Background: a pressure housing lies lengthwise in an underwater vehicle, held near each end between two half clamps. This is the lower half. When the vehicle is craned, the lift also passes down through it. Sizes in mm from the housing's axis.
- Housing seat: 154 across, anodised aluminium, about 22 long, with a shoulder at the end toward the housing's cap.
- Upper half: meets this one at axis height, with M6 screws coming down at ±90.
- Keels: flat tops 97 below the axis, from ±95 to ±125. M6 screws go down through them at ±116.
- One 4 mm dowel at the bottom stops the housing from turning.
- Cable clips with M5 screws on both outer sides, 52 below the axis.
- Worst lift: 1.4 kN upward on either side.
- Sea water; 120 a year.

Metal here would chafe through the housing's anodising and start corrosion, so the saddle is acetal, milled from 20 mm plate and drilled from its edges. The 20 fits on the housing's seat with a little play to the shoulder.

The seat is bored to radius 77. The top face stops 0.2 below the axis, so the screws pull the clamp tight on the tube before the halves meet. The upper half's screws go into steel barrel nuts, in 10 mm cross holes. At 1.4 kN a nut presses about 10 MPa on the acetal.

The keel screws hold ears 11 thick. The ear is weakest just outside its 6 mm corner radius, 8 from the screw: 1.4 kN x 8 mm gives 28 MPa, under half of acetal's yield. That corner radius is also what the cutter leaves.

The part in CadQuery (millimetres):

```python
"""Lower saddle, lying flat about the housing's axis: x across the vehicle, y up, so DOWN runs through the plate's thickness.
KEEL_Z, SADDLE_CLIP_Z and the z in MAIN are heights in the vehicle, where the axis is at 267."""

import math
import cadquery as cq

BOTH = (1, -1)
PITCH = {3: 0.5, 4: 0.7, 5: 0.8, 6: 1, 8: 1.25}  # ISO 261 coarse
CLEAR = {3: 3.4, 4: 4.5, 5: 5.5, 6: 6.6, 8: 9}  # ISO 273 medium
BARREL = {5: (8, 10), 6: (10, 20)}  # diameter and length of the barrel nuts that give the plastic frame its metal threads
KEEL_Y = 110
KEEL_W = 30
KEEL_H = 30
KEEL_Z = 155
KEEL_TOP = KEEL_Z + KEEL_H / 2
KEEL_OUT = KEEL_Y + KEEL_W / 2
SADDLE_T = 20
SADDLE_Y = 102
SADDLE_BOLT_Y = 90
SADDLE_EAR_Y = 116
SADDLE_EAR = 11
SADDLE_GAP = 0.2
SADDLE_CLIP_Z = 200
CLIP_SCREW = 15
MAIN = {"z": 267, "r": 80, "waist": 74.5, "in": 70, "seal": 71, "half": 205, "collar": 26, "bored": 35, "flange": 12, "m": 4, "screw": 30, "circle": 75.5}
SADDLE_R = 77
DOWEL = (4, 12, 2.5)


def tan(degrees):
    return math.tan(math.radians(degrees))


def hole(at, along, d, depth, tap=None, tap_depth=0):
    """A drilled hole; depth is that of its full diameter."""
    r = d / 2
    side = [(0, tap / 2), (tap_depth, tap / 2), (tap_depth, r)] if tap else [(0, r)]
    return (
        cq.Workplane(cq.Plane(origin=at, xDir=along, normal=(0, 0, 1)))
        .polyline([(0, 0), *side, (depth, r), (depth + r / tan(59), 0)])
        .close()
        .revolve(360, (0, 0), (1, 0))
    )


def clear(at, along, m, depth):
    return hole(at, along, CLEAR[m], depth + 1)


def tapped(at, along, m, depth):
    pitch = PITCH[m]
    return hole(at, along, round(m - pitch + 0.01, 1), depth + 2 * pitch, tap=m, tap_depth=depth)


SADDLE_LOW = KEEL_TOP - MAIN["z"]
ear = SADDLE_LOW + SADDLE_EAR
reach = 16
barrel_d = BARREL[6][0]

half = [(KEEL_OUT, SADDLE_LOW), (KEEL_OUT, ear), (SADDLE_Y, ear), (SADDLE_Y, -SADDLE_GAP)]
result = (
    cq.Workplane("XY")
    .polyline(half + [(-x, y) for x, y in reversed(half)])
    .close()
    .extrude(SADDLE_T / 2, both=True)
    .edges("|Z")
    .edges(cq.selectors.BoxSelector((-SADDLE_Y - 1, ear - 1, -SADDLE_T), (SADDLE_Y + 1, ear + 1, SADDLE_T)))
    .fillet(6)
    .cut(cq.Workplane("XY").circle(SADDLE_R).extrude(SADDLE_T, both=True))
    .faces(">Z")
    .workplane(origin=(0, 0, 0))
    .pushPoints([(s * SADDLE_BOLT_Y, -SADDLE_GAP - reach) for s in BOTH])
    .hole(barrel_d)
)

for s in BOTH:
    result = (
        result
        .cut(clear((s * SADDLE_BOLT_Y, -SADDLE_GAP, 0), (0, -1, 0), 6, reach + barrel_d / 2 + 2))
        .cut(clear((s * SADDLE_EAR_Y, SADDLE_LOW, 0), (0, 1, 0), 6, SADDLE_EAR))
        .cut(tapped((s * SADDLE_Y, SADDLE_CLIP_Z + CLIP_SCREW - MAIN["z"], 0), (-s, 0, 0), 5, 12.5))
    )

result = result.cut(hole((0, -SADDLE_R + 1, 0), (0, -1, 0), DOWEL[0], DOWEL[1] - DOWEL[2] + 1))
```
